On top of a tilting camera cradle lies this plate, which seats the wedge plate of a 12 kg broadcast camera. The datum is its top face, at the middle of the supports. Two supports, 90 mm wide, carry it from 56 to 110 mm fore and aft; they can be tapped to suit. Each has a Ø28 access hole from below, centred at 80 mm. The wedge plate is held by two 3/8-16 UNC screws, 160 mm apart on a line 4 mm to one side of the datum, with Ø18 heads 5 mm high and 16 mm shanks; its own threads are 11 mm deep. Between the supports a fixed Ø100 barrel turns relative to the plate, with its axis 70 mm below the datum. Rain can reach it, and 20 a year are needed.

The barrel leaves 20 mm under the top face. I make the plate 16 mm thick, so it clears by 4 mm, and 220 × 90 mm to cover both supports.

The camera screws decide the next sizes. Their heads sink into Ø20 counterbores 9 mm deep from below, which leaves 7 mm of plate. The 16 mm shanks then reach 9 mm into the wedge plate and can't bottom in its 11 mm threads. Four M6 screws go down into the supports, their heads counterbored 7 mm deep so that the wedge plate lies flat.

Between the supports a pocket 100 × 70 mm and 9 mm deep takes out weight from below. The remaining 7 mm skin alone would see 118 N × 112 mm / 4 = 3.3 N m, about 5.8 MPa over its 70 mm width, and the rims stiffen it. Milled from 6061 from both faces, the plate needs no tooling, and it is anodised.

The part in build123d (millimetres):

```python
"""Platform. Its origin is the middle of the underside, 16 mm below the brief's datum; z points up."""

import math
from typing import NamedTuple
from build123d import *

UP = (0, 0, 1)
DOWN = (0, 0, -1)
BOTH = (-1, 1)
CLEAR = {3: 3.4, 4: 4.5, 5: 5.5, 6: 6.6, 8: 9, 10: 11}  # ISO 273 clearance holes
CHEEK_IN = -41
CRADLE_L = 220
CRADLE_W = 90
PLATFORM_T = 16
GUSSET_SCREW_X = 80
GUSSET_SCREWS = 44
CAMERA_SCREWS = 160


def corners(length, width, x=0, y=0):
    return [(x + a * length / 2, y + b * width / 2) for a in BOTH for b in BOTH]


def level(points, z):
    return [(x, y, z) for x, y in points]


def outline(points):
    """A face through the corners (x, y) or (x, y, radius)."""
    path, ends = [Vector(*p[:2]) for p in points], []
    for k, (p, at) in enumerate(zip(points, path)):
        if len(p) < 3:
            ends.append((at, None, at))
            continue
        a, b = (path[k - 1] - at).normalized(), (path[(k + 1) % len(path)] - at).normalized()
        half = math.acos(a.dot(b)) / 2
        ends.append((at + a * (p[2] / math.tan(half)), at + (a + b).normalized() * (p[2] / math.sin(half) - p[2]), at + b * (p[2] / math.tan(half))))
    return joined(ends)


def joined(ends):
    edges = []
    for (start, middle, end), after in zip(ends, ends[1:] + ends[:1]):
        if middle is not None:
            edges.append(Edge.make_three_point_arc(start, middle, end))
        if (after[0] - end).length > 1e-6:
            edges.append(Edge.make_line(end, after[0]))
    face = Face(Wire(edges))
    return face if face.normal_at().Z > 0 else -face


def half_section(points):
    """The face that is revolved about z, from (radius, z) corners."""
    return Plane.XZ * outline(points)


class Holes(NamedTuple):
    """Like holes that start at the given points and run one way."""

    kind: str
    d: float
    at: list
    way: tuple
    depth: float
    through: bool = True
    pitch: float = 0
    mouth: float = 0  # diameter of a countersink or counterbore
    step: float = 0  # depth of a counterbore

    @property
    def core(self):
        return round(self.d - self.pitch, 2)

    @property
    def drilled_to(self):
        return self.depth if self.through else self.depth + 3 * self.pitch


def counterbored(d, at, way, depth, mouth, step):
    return Holes("drill", d, at, way, depth, mouth=mouth, step=step)


def drill(table):
    """Cuts a table of holes from the part in hand. Threads stand at their major diameter."""
    for holes in table:
        r, mouth = holes.d / 2, holes.mouth / 2
        top = [(mouth, 0), (mouth, holes.step), (r, holes.step)] if holes.step else [(mouth, 0), (r, mouth - r)] if mouth else [(r, 0)]
        end = [(0, holes.depth)] if holes.through else [(holes.core / 2, holes.depth), (holes.core / 2, holes.drilled_to), (0, holes.drilled_to + 0.3 * holes.core)]
        tool = Solid.revolve(half_section([(0, -1), (top[0][0], -1), *top, (r, holes.depth), *end]), 360, Axis.Z)
        add([Plane(at, z_dir=holes.way) * tool for at in holes.at], mode=Mode.SUBTRACT)


PLATFORM_BOLTS = corners(2 * GUSSET_SCREW_X, GUSSET_SCREWS)
CAMERA_AXIS = -CHEEK_IN - CRADLE_W / 2  # the camera's middle, from the platform's
CAMERA_HEAD, PLATFORM_POCKET = (20, 9), (100, 70, 9)  # room for the camera screws' heads, and the pocket underneath
PLATFORM_HOLES = [counterbored(CLEAR[6], level(PLATFORM_BOLTS, PLATFORM_T), DOWN, PLATFORM_T, 11, 7),
                  counterbored(10, [(a * CAMERA_SCREWS / 2, CAMERA_AXIS, 0) for a in BOTH], UP, PLATFORM_T, *CAMERA_HEAD)]

with BuildPart() as part:
    with BuildSketch():
        RectangleRounded(CRADLE_L, CRADLE_W, 2)
    extrude(amount=PLATFORM_T)
    with BuildSketch():
        RectangleRounded(*PLATFORM_POCKET[:2], 10)
    extrude(amount=PLATFORM_POCKET[2], mode=Mode.SUBTRACT)
    drill(PLATFORM_HOLES)

result = part.part
```
